- Bearing sleeve for a ladder step's plastic hub. Six per ladder, so 12,000 a year.
- It is clamped endwise between two tube legs whose inner faces are 50.8 mm apart, and must keep that distance.
- An 8.7 mm steel pin runs through it into the legs' 2 mm walls.
- The hub is 46.4 mm long and turns 90 degrees on the sleeve. One end rubs on a leg, and the other stops 4.4 mm short of the opposite leg.
- A spring and a washer, both of 17 mm bore, slide over it beside the hub.
- A climber puts 5.9 kN on the hub, spread along its length. The pin can take the shear at the walls but not the bending between them, so that falls to the sleeve.
- Sea water gets in; nothing is sealed.

Bending sets the section. The leg walls lie 26.4 mm from the middle, and the hub's load is centred 2.2 mm towards the leg that it touches, so the opposite wall carries 5,910 x 24.2 / 52.8 = 2,709 N. The hub starts 5.4 mm from that wall and has put 2,709 N on the sleeve after another 21.3 mm. There the moment peaks, at 2,709 x (5.4 + 21.3 / 2) = 43 Nm.

The spring and washer allow an outside of 16 mm with working clearance. With a 3.5 mm wall the section modulus is 362 mm3, and the stress is 120 MPa even if the pin gives no help. Plain 316 yields at about 205 MPa. A 1.5 mm wall would see 191 MPa, with almost nothing in hand. The thick wall also brings the bore down to 9 mm, close round the pin, so the load passes to it beside the legs.

It is seamless 316 tube, sawn to 50.8 mm. The length matters most, as it holds the legs apart and so sets how far the spring is compressed. Tumbling removes the burrs that would cut the hub, and passivating follows.

CAD program (CadQuery, mm):

```python
"""Hub sleeve. A thick-walled tube, clamped between the legs. The nylon hub turns on it; it takes the bending, and hands the load to the pin beside the legs' walls."""

import cadquery as cq

TUBE_D, BEND_R = 22.2, 36.5  # 7/8 in tube; the legs of a loop are two radii apart
SLEEVE_D, SLEEVE_WALL = 16, 3.5
TUBE_R = TUBE_D / 2
SLEEVE_END = BEND_R - TUBE_R

bore = SLEEVE_D - 2 * SLEEVE_WALL
outside = SLEEVE_D
thick = 2 * SLEEVE_END

result = cq.Workplane("XY").circle(outside / 2).circle(bore / 2).extrude(thick)
```
